This short cloth sleeve joins the middle finger of an air-driven glove to the glove's body. It also carries one of the hard clips that hold the finger's actuator.

Datum: the centre of the finger's seam, with the finger's axis as X. The finger's cloth is 21 mm across outside and its end is square to the axis. The body's edge is a flat plane that crosses the axis 14.5 mm behind the datum. It leans 10.9° from square, so that the gap is widest between the back and the thumb's side.

The finger is 19 mm thick. The clip's foot, 14.6 mm long and 11 mm wide, sits on the back, centred 8.5 mm behind the finger's seam. It is sewn on flat cloth. A 3 mm tape passes along each side, 4.5 mm to the back of the finger's centre. Quantity: 20,000 a year.

Because the clip is sewn on flat cloth, the sleeve starts as a flat blank and is rolled and closed afterwards. It is die-cut from 1 mm stretch cloth, which gives the 19 mm bore and the 21 mm outside of the finger that it joins.

The slant is cut into the blank. One end is square. The other follows the body's plane, so the length runs from 14.5 − 10.5 × tan 10.9° = 12.5 mm to 16.5 mm. Both edges then meet their neighbours without a pleat. With the slant alone, the sleeve is 16 mm long along the middle of the back, and the foot ends 8.5 + 7.3 = 15.8 mm behind the finger's seam. Under the foot's edge on the little finger's side, though, such a sleeve is only 15.1 mm long. That corner of the foot would run 0.7 mm past it onto the body, and the seam couldn't be sewn there.

So the blank has a tab behind the foot, which runs on 3 mm past the slant over a width of 18 mm. That leaves 15.1 + 3 − 15.8 = 2.3 mm of cloth for the seam at this corner, and the tab still ends short of the tape on each side. Before the sleeve is made, the body's edge must be cut back to match, by 3 mm over the same 18 mm of the back. The finger web, which stands upright under that edge, must be cut away where the tab passes through it. Both cuts are asked of the body's designer.

The sleeve's own seam is a flat zigzag, with its edges butted rather than overlapped. It lies on the little finger's side, 4.5 mm to the back of the centre, where the tape covers it. There it stays clear of the clip's foot and adds no ridge of its own.

The model, in CadQuery:

```python
"""Middle root sleeve. The origin is on the finger's axis, 8.5 mm behind the finger's seam; X runs to the fingertip, and -Y through the sleeve's own seam, some 25 degrees to the back of the little finger's side."""

import math
import cadquery as cq


def location(position=(0, 0, 0), turns=(0, 0, 0)):
    """A place turned about its own X, then its own Y, then its own Z."""
    place = cq.Location(position)
    for axis, angle in zip([(1, 0, 0), (0, 1, 0), (0, 0, 1)], turns):
        place = place * cq.Location((0, 0, 0), axis, angle)
    return place


CLIP_W = 6
POST_H = 10.5  # the bellows' axis above the cloth
SLEEVE_CLOTH = 1
SEAM_GAP = 0.1
BONE = 5  # the wearer's joints lie this far under the skin; a knuckle lies some 3 deeper
ARM = POST_H + SLEEVE_CLOTH + BONE  # from the bellows' axis to the joints; the cloth between the clips stretches
ROOT_SEAM = 8.5  # where a digit's back and palm meet its root sleeve, beyond the clip on that sleeve
LENGTHS = {
    "root": [(10, 22, 4)],
    "knuckle": [(20, 24, 5), (8, 24.5, 4)],
    "middle": [(27, 23.5, 5), (8, 20, 4)],
    "short": [(27, 23.5, 5)],
    "tip": [(22, 22.5, 5), (8, 20, 4)],
}
SIZES = {
    "thumb": (12, 12, ("root", "knuckle", "tip")),
    "finger": (10.5, 0, ("root", "knuckle", "middle", "tip")),
    "little": (9.5, 0, ("root", "middle", "short", "tip")),
}
HAND = location((-198, 361, 125), (93, -29, 24))  # the wrist: X to the knuckles, Y to the thumb, Z out of the back
DIGITS = {
    "thumb": ("thumb", location((59.5, 40.5, -50), (-118, -39, 42.5)), (180, -18), (10, 5)),
    "index": ("finger", location((107, 35.5, 12.5), (-21, 2.5, -5)), (-110, -35), (1, -1)),
    "middle": ("finger", location((106, 10, 16.5), (-13.5, 12, -7.5)), (-145, -23), (3, 6)),
    "ring": ("finger", location((105, -12.5, 18), (-10, 21, -8.5)), (10, -14), (17, 12)),
    "little": ("little", location((105.5, -35, 13.5), (-6, 25.5, -11)), (60, -9), (28, 22)),
}
HAND_PLAN = [(-13, -27, 27), (2, -27, 27), (17, -28, 28.5), (32, -28.5, 34), (47, -28.5, 39.5), (62, -29.5, 44), (77, -37, 46), (92, -43, 46), (107, -45, 44.5)]
THUMB_MOUTH = 48
STALL_L = 38
TAB_L, TAB_W = 3, 18  # behind the clip's foot the blank runs on past the slant, to leave cloth for the seam to the body


def at(place, x=0, y=0, z=0):
    """A point given in a place's own coordinates."""
    return cq.Vector(*(place * cq.Location((x, y, z))).toTuple()[0])


def way(place, x=0, y=0, z=0):
    """A direction given in a place's own coordinates."""
    return at(place, x, y, z) - at(place)


def along(folds, part, beyond=0):
    """A place on a group's centre line: part 0 to 1 through its folds, and so far straight on. The group's middle is the origin."""
    bend, pitch, _ = folds
    radius = (pitch - CLIP_W) / math.radians(bend)
    return location((0, 0, -radius), (0, bend * (part - 0.5), 0)) * location((beyond, 0, radius))


def chain(kind, first):
    """The places of a length's clips, and of the groups between them."""
    clips, middles = [first], []
    for folds in LENGTHS[kind]:
        middles.append(clips[-1] * along(folds, 0, -CLIP_W / 2).inverse)
        clips.append(middles[-1] * along(folds, 1, CLIP_W / 2))
    return clips, middles


def skeleton(size):
    """A digit about its knuckle: the clips of each length that moves, and the joints, each with X along the bone beyond it."""
    lengths, hinges, start, bone = [], [], location(), location((0, 0, -ARM))
    for kind in SIZES[size][2][1:]:
        clips, middles = chain(kind, start)
        cloth = at(clips[-1], z=-POST_H)  # the feet of both clips on a bone stand on its cloth
        turned = middles[-1] if len(middles) > 1 else clips[-1]
        beyond = cq.Location(cloth - at(turned)) * turned * location((0, 0, POST_H - ARM))
        step = bone.inverse * beyond
        hinges.append(beyond * location((-at(step).z / way(step, 1).z, 0, 0)))
        lengths.append(clips)
        start, bone = clips[-1], beyond
    knuckle = hinges[0].inverse
    return [[knuckle * clip for clip in clips] for clips in lengths], [knuckle * hinge for hinge in hinges]


def root_seam(size):
    """The origin of a digit's back and palm, from the clip on its root sleeve."""
    return location((ROOT_SEAM, 0, -POST_H), (0, SIZES[size][1], 0))


def finger_clips(size):
    """A digit's clips from its root sleeve to its tip, about its root seam."""
    clips = [clip for length in skeleton(size)[0] for clip in length[1:]]
    return [(clips[0] * root_seam(size)).inverse * clip for clip in clips]


def finger_place(digit):
    """A digit's root seam on the glove."""
    size, knuckle = DIGITS[digit][:2]
    return HAND * knuckle * skeleton(size)[0][0][1] * root_seam(size)


def mouth(digit):
    """Where a digit is sewn to the glove's body, about its root seam; X leads out of the glove."""
    edge = location((0, 0, -THUMB_MOUTH), (0, 90, 0)) if digit == "thumb" else location((HAND_PLAN[-1][0], 0, 0))
    return finger_place(digit).inverse * HAND * edge


def cloth_tube(radius, thick, length):
    """A blank rolled round X and closed along its side by a flat zigzag seam."""
    plane = cq.Workplane("YZ", origin=(-length, 0, 0))
    seam = plane.center(-(radius + 1) / 2, 0).rect(radius + 1, SEAM_GAP).extrude(2 * length)
    return (
        cq.Workplane("YZ", origin=(-length, 0, 0))
        .circle(radius)
        .circle(radius - thick)
        .extrude(2 * length)
        .cut(seam)
    )


def sleeve_axis(size):
    """A root sleeve about the root seam, rolled so that its own seam lies under the stay tape."""
    radius = SIZES[size][0]
    return finger_clips(size)[0] * location((0, 0, -POST_H - radius), (-math.degrees(math.asin((POST_H + radius - ARM) / radius)), 0, 0))


def sleeve_ends(digit, turn):
    """Where a root sleeve begins and ends along its axis, so many degrees round from its Y."""
    size = DIGITS[digit][0]
    thread = sleeve_axis(size) * location(turns=(turn, 0, 0)) * location((0, SIZES[size][0] - SLEEVE_CLOTH / 2, 0))
    return [(at(end) - at(thread)).dot(way(end, 1)) / way(thread, 1).dot(way(end, 1)) for end in (mouth(digit), location())]


digit = "middle"

radius = SIZES[DIGITS[digit][0]][0]


def section(x0, x1, y0, y1, turn):
    """A rectangle along the sleeve, so many degrees round from its Y."""
    points = [cq.Vector(x0, y0, 0), cq.Vector(x1, y0, 0), cq.Vector(x1, y1, 0), cq.Vector(x0, y1, 0)]
    return cq.Wire.makePolygon(points, close=True).rotate(cq.Vector(0, 0, 0), cq.Vector(1, 0, 0), turn)


def across(turn):  # the die cuts square through the cloth
    x0, x1 = sleeve_ends(digit, turn)
    return section(x0, x1, radius - 2, radius + 2, turn)


def tab(turn):  # so many degrees round from the middle of the back; it starts inside the sleeve
    turn += 90 + math.degrees(math.asin((POST_H + radius - ARM) / radius))
    x0 = sleeve_ends(digit, turn)[0]
    return section(x0 - TAB_L, x0 + TAB_L, radius - 1.5, radius + 1.5, turn)


tab_half = math.degrees(TAB_W / 2 / (radius - SLEEVE_CLOTH / 2))  # half the tab's width, as degrees round the sleeve

halves = [cq.Solid.makeLoft([across(side * turn) for turn in range(0, 181, 15)]) for side in (1, -1)]

result = (
    cq.Workplane(obj=halves[0])
    .union(cq.Workplane(obj=halves[1]))
    .union(cq.Workplane(obj=cq.Solid.makeLoft([tab(tab_half * k / 4) for k in range(-4, 5)])))
    .intersect(cloth_tube(radius, SLEEVE_CLOTH, 2 * STALL_L))
)
```
